The drone's landing gear is built of 10 mm tubes that meet at right angles. One tube runs through; the other butts against it, ending 6.5 mm from the first tube's axis. There are eight such joints on a machine, 800 a year: four where a leg stands on a skid, four where a side bar meets a leg. I want a single part for all of them.

It must slide along the through tube during assembly, lock both tubes without drilling them, and release again with hand tools when a leg is bent. Where it sits on a skid, the ground is 10 mm below the skid's axis.

Reckon with a landing on one corner, with the machine's full 87 N pushing along the butting tube. Grass, grit and sun are normal. No mould will be paid for.

All eight joints are square, so one symmetrical tee does for all. It is sintered from PA12: no tool, and the nylon is tough enough to flex as a clamp.

The through barrel is 26 mm long with a wall of 2.7 mm. It reaches 7.7 mm from its axis, so it stays off flat ground. The branch socket holds 16.5 mm of tube. The branch tube stands on a 1.5 mm floor backed by the through tube, so a landing load does not depend on grip alone.

A 1 mm slit runs through the branch and opens one side of the barrel. Two M3 screws sit in the corners between the tubes, 8.5 mm either side of the branch's axis. Tightening them closes both bores together; loosening them frees both. Hexagonal pockets 1.5 mm deep keep the nuts from turning. A 9 mm web ties barrel and branch together, and the branch's mouth is chamfered.

The part in FreeCAD (millimetres):

```python
"""Tee."""

import math

import FreeCAD as App
import Part
from FreeCAD import Vector

M3_CLEAR = 3.4
TUBE = 10
BUTT = 6.5  # a branch tube ends this far from the axis of the tube that it meets
TEE_D, TEE_L, TEE_H, TEE_WEB, TEE_SLIT = 15, 26, 23, 9, 1
TEE_SCREW = (8.5, 9.5)
NUT_POCKET, NUT_SUNK = 5.7, 1.5
X, Y, Z = Vector(1, 0, 0), Vector(0, 1, 0), Vector(0, 0, 1)


def prism(points, z, height):
    """A straight prism on a closed outline at height z."""
    corners = [Vector(x, y, z) for x, y in points]
    return Part.Face(Part.makePolygon(corners + corners[:1])).extrude(Z * height)


def tee_outline(heel, neck, high):
    """The web of a tee: the through tube runs along x, the branch toward +y."""
    shoulder = TEE_SCREW[1] + 3
    points = [(-TEE_L / 2, -heel), (TEE_L / 2, -heel), (TEE_L / 2, shoulder), (neck, high), (-neck, high), (-TEE_L / 2, shoulder)]
    web = prism(points, -TEE_WEB / 2, TEE_WEB)
    return web.makeFillet(2, [e for e in web.Edges if e.BoundBox.ZLength > TEE_WEB / 2])


tee = tee_outline(3, TUBE / 2, TEE_H - 2)
tee = tee.fuse(Part.makeCylinder(TEE_D / 2 + 0.2, TEE_L, Vector(-TEE_L / 2, 0, 0), X))
tee = tee.fuse(Part.makeCylinder(TEE_D / 2, TEE_H, Vector(0, 0, 0), Y)).removeSplitter()
tee = tee.cut(Part.makeCylinder(TUBE / 2, TEE_L, Vector(-TEE_L / 2, 0, 0), X))
tee = tee.cut(Part.makeCylinder(TUBE / 2, TEE_H, Vector(0, BUTT, 0), Y))
mouths = [
    e
    for e in tee.Edges
    if isinstance(e.Curve, Part.Circle) and abs(e.Curve.Radius - TUBE / 2) < 0.01 and abs(e.Curve.Center.y - BUTT) > 1
]
tee = tee.makeChamfer(0.5, mouths)
tee = tee.cut(Part.makeBox(2 * TEE_L, 2 * TEE_H, TEE_SLIT, Vector(-TEE_L, 0, -TEE_SLIT / 2)))

nut_radius = NUT_POCKET / 2 / math.cos(math.pi / 6)
for x, y in (TEE_SCREW, (-TEE_SCREW[0], TEE_SCREW[1])):
    tee = tee.cut(Part.makeCylinder(M3_CLEAR / 2, TEE_D, Vector(x, y, -TEE_D / 2)))
    for z in (TEE_WEB / 2, -1.5 * TEE_WEB):
        tee = tee.cut(Part.makeCylinder(3.9, TEE_WEB, Vector(x, y, z)))  # seats for head and nut
    angles = [i * math.pi / 3 for i in range(6)]
    nut = [(x + nut_radius * math.cos(a), y + nut_radius * math.sin(a)) for a in angles]
    tee = tee.cut(prism(nut, -TEE_WEB / 2, NUT_SUNK))

result = tee.removeSplitter()
Part.show(result)
```
